Around a vibratory bowl, a pan collects the moulded caps that fall off a sorting rail. Design the pan's outer wall along the rail.

Datum: bowl axis and bench; angles run anticlockwise from above.

- The pan floor, 2 mm thick, ends at radius 266 and runs from 274.5° to 381°. Its underside is at 286.4 mm at 274.5° and about 290.5 from 0° on.
- The rail's face climbs from 352.5 at 279° to 364 at 320° and 381 at 379°. Stand over it as far as 320°; a separate guard covers the head.
- The guard seats on the outside with three M3 screws, at 332°, 345° and 367°, 362 high.
- A hose bracket seats outside at 304.5°, with two M4 screws at 352 and 339.5 and their nut plate inside.
- A tie bar meets the inside at 276.5°, its top at 359.
- A bulkhead closes the pan at 20°, 375 high at this wall.
- Caps of 1.3 g fall up to 89 mm. All of it shakes ±0.28 mm at 88 Hz.
- Make 200 a year without press dies.

The wall must keep falling caps in the pan, and also carry a guard and a bracket while it shakes. I use 3 mm 304 sheet, laser cut, rolled to 266 mm inside radius and TIG welded round the floor's edge.

The thickness serves the screws: 3 mm holds 3 / 0.5 = 6 turns of an M3 thread, so the guard needs no nuts. The wall also stays clear of the drive's 88 Hz. Taken as a plain strip 85 mm high, it would resonate at about 0.16 x 4,940 x 0.003 / 0.085² = 330 Hz.

The foot follows the sloping underside of the floor. The top is one slanting cut through 360.5 mm at 274.5°, 372 at 320° and 375 at 381°. That puts it 8 to 9 mm over the rail as far as 320°, and just over the tie bar at the low end.

The bracket gets two 4.5 mm clearance holes. The free upper corner is rounded to 4 mm. A sprayed lining follows welding, with the seats of guard and bracket masked.

The part in FreeCAD (millimetres):

```python
"""High pan wall."""

import math
import FreeCAD as App
import Part
from FreeCAD import Vector

CLEARANCE = {3: 3.4, 4: 4.5, 8: 9, 10: 11}  # ISO 273 medium
PLATE_TOP = 252
CLAMP_STEP = 6
WALL_T = 3
SHEET_T = 2
WALL_Z = PLATE_TOP - CLAMP_STEP
PAN_R, PAN_TILT, PAN_STEP_ANGLE, PAN_START = 266, 1, 274.5, 381
UPPER_PAN_Z = 286
PAN_WALL_TOP = ((PAN_STEP_ANGLE, 360.5), (320, 372), (PAN_START, 375))
GUARD_Z = (354, 405.5)
GUARD_SCREWS = [(angle, 362) for angle in (332, 345, 367)]
BRACKET_ANGLE = 304.5
BRACKET_SCREWS = ((BRACKET_ANGLE, 352), (BRACKET_ANGLE, 339.5))


def sin(angle):
    return math.sin(math.radians(angle))


def cos(angle):
    return math.cos(math.radians(angle))


def polar(radius, angle, z=0):
    return Vector(radius * cos(angle), radius * sin(angle), z)


def plane_through(*places):
    """The plane through three places, facing up, as a point and a normal."""
    a, b, c = (polar(*place) for place in places)
    normal = (b - a).cross(c - a)
    return a, normal if normal.z > 0 else -normal


def edge_plane(radius, marks):
    """The plane through three (angle, height) marks on a round wall."""
    return plane_through(*[(radius, *mark) for mark in marks])


def rising_plane(z, tilt):
    """A plane that crosses the axis at z and rises toward +x."""
    return Vector(0, 0, z), Vector(-sin(tilt), 0, cos(tilt))


def half_space(point, normal):
    """A block on the side of a plane that the normal points to, larger than the wall."""
    size = 6 * PAN_R
    block = Part.makeBox(size, size, PAN_R, Vector(-size / 2, -size / 2, 0))
    place = App.Placement(point, App.Rotation(Vector(0, 0, 1), normal))
    return block.transformed(place.toMatrix())


def arc(radius, start, end, z):
    return Part.Arc(polar(radius, start, z), polar(radius, (start + end) / 2, z), polar(radius, end, z)).toShape()


def sector(inner, outer, start, end, z):
    return Part.Face(Part.Wire([
        arc(inner, start, end, z),
        Part.makeLine(polar(inner, end, z), polar(outer, end, z)),
        arc(outer, end, start, z),
        Part.makeLine(polar(outer, start, z), polar(inner, start, z)),
    ]))


def drill(shape, marks, diameter, depth=4 * WALL_T):
    """Through holes in the round wall, at (angle, height) marks."""
    return shape.cut([
        Part.makeCylinder(diameter / 2, depth, polar(PAN_R - depth / 2, angle, z), polar(1, angle))
        for angle, z in marks
    ])


UPPER_PAN = rising_plane(UPPER_PAN_Z, PAN_TILT)
PAN_OUT_R = PAN_R + WALL_T

wall = sector(PAN_R, PAN_OUT_R, PAN_STEP_ANGLE, PAN_START, WALL_Z).extrude(Vector(0, 0, GUARD_Z[1] - WALL_Z))
point, normal = UPPER_PAN
wall = wall.cut(half_space(point, -normal))
wall = wall.cut(half_space(*edge_plane(PAN_R, PAN_WALL_TOP)))

step_edges = [e for e in wall.Edges if e.Length < 2 * SHEET_T and e.CenterOfMass.x < PAN_R / 2]
wall = wall.makeFillet(4, [max(step_edges, key=lambda e: e.CenterOfMass.z)])

wall = drill(wall, GUARD_SCREWS, 3)
wall = drill(wall, BRACKET_SCREWS, CLEARANCE[4])

result = wall
Part.show(result)
```
